In a hydraulic push rod for tipping bodies, this tube guides a 45 mm piston over 400 mm, with oil at up to 210 bar on either side (315 in the proof test) and 44 kN of tension when the piston stalls on a cap against a pulling load. Measured from the tube's head end, the two caps' stop faces lie at -0.75 and 435.25 mm; each cap has a 51.5 mm sealing bore, straight for 6.8 mm from its stop face, then an M54x1.5 thread that starts 11 mm from that face and runs 10 mm in the head cap and 23 mm in the base cap. The piston enters from the head end, the head cap may stand up to one turn back, and a 55 mm clamp, 39 mm long, grips the tube around 337 mm; we build 3,000 a year, for mud, water jets and -20 to +60 °C.

The tube has to hold 210 bar, take a screwed cap at each end and fit a 55 mm clamp. I turn it from S355 tube, thread both ends, hone the bore and paint the outside.

Between 45 and 55 mm the wall is 5 mm and carries 21 × 45 / (2 × 5) = 95 MPa. At the thread root, 44,000 N on 546 mm² is 81 MPa.

The thinnest place is under the O-ring groove in each end spigot, 1.65 mm. Alone, at the proof pressure, it would see 31.5 × 45 / (2 × 1.65) = 430 MPa, more than S355 bears. The spigots are therefore 51.45 mm, so that they lean on the caps' 51.5 mm bores. The proof test must confirm this.

Each groove ends 4.7 mm from the tube's end. With the head cap a turn back that becomes 6.2 mm, still inside the straight bore. The head end opens to 46.2 mm over 2 mm, to lead the piston seal in.

CAD program (CadQuery, mm):

```python
"""Barrel."""

import cadquery as cq

BASE_AT = 64
HEAD_AT = -317
BARREL_D = 55
BORE = 45  # the rated push takes 154 bar and the rated pull 134
CAP_THREAD = 54
CAP_PITCH = 1.5
CAP_RELIEF = 3
HEAD_GAP = CAP_PITCH / 2  # the head cap is screwed home, backed off until its port meets its pipe, and held by a set screw
NOSE_D, NOSE_L = 51.5, 8  # sealing spigot at each end of the barrel; its O-ring stays in the cap's bore with the head a turn back
NOSE_GROOVE = (48.3, 2, 2.7)  # root, start, width
BASE_SOCKET = 34
HEAD_SOCKET = 21
BARREL_AT = HEAD_AT - HEAD_SOCKET + HEAD_GAP
BARREL_L = BASE_AT + BASE_SOCKET - BARREL_AT


def turn(*profile):
    """Revolves (diameter, z) points about z."""
    return (
        cq.Workplane("XZ")
        .polyline([(d / 2, z) for d, z in profile])
        .close()
        .revolve(360, (0, 0, 0), (0, 1, 0))
    )


def ring(d0, d1, z, width):
    return turn((d0, z), (d1, z), (d1, z + width), (d0, z + width))


def barrel_end(socket):
    """Spigot, thread and shoulder, from the barrel's end."""
    thread = NOSE_L + CAP_RELIEF
    return [(NOSE_D - 1, 0), (NOSE_D - 0.05, 1), (NOSE_D - 0.05, thread), (CAP_THREAD - 2, thread), (CAP_THREAD, thread + 1),
            (CAP_THREAD, socket + 0.2), (BARREL_D, socket + 0.2)]


BARREL_OUTSIDE = barrel_end(HEAD_SOCKET) + [(d, BARREL_L - z) for d, z in barrel_end(BASE_SOCKET)[::-1]]
BARREL_INSIDE = [(BORE + 1.2, 0), (BORE, 2), (BORE, BARREL_L - 0.5), (BORE + 1, BARREL_L)]
BARREL_GROOVES = [NOSE_GROOVE, (NOSE_GROOVE[0], BARREL_L - sum(NOSE_GROOVE[1:]), NOSE_GROOVE[2])]

part = turn(*BARREL_OUTSIDE, *BARREL_INSIDE[::-1])
for root, start, width in BARREL_GROOVES:
    part = part.cut(ring(root, NOSE_D, start, width))

result = part
```
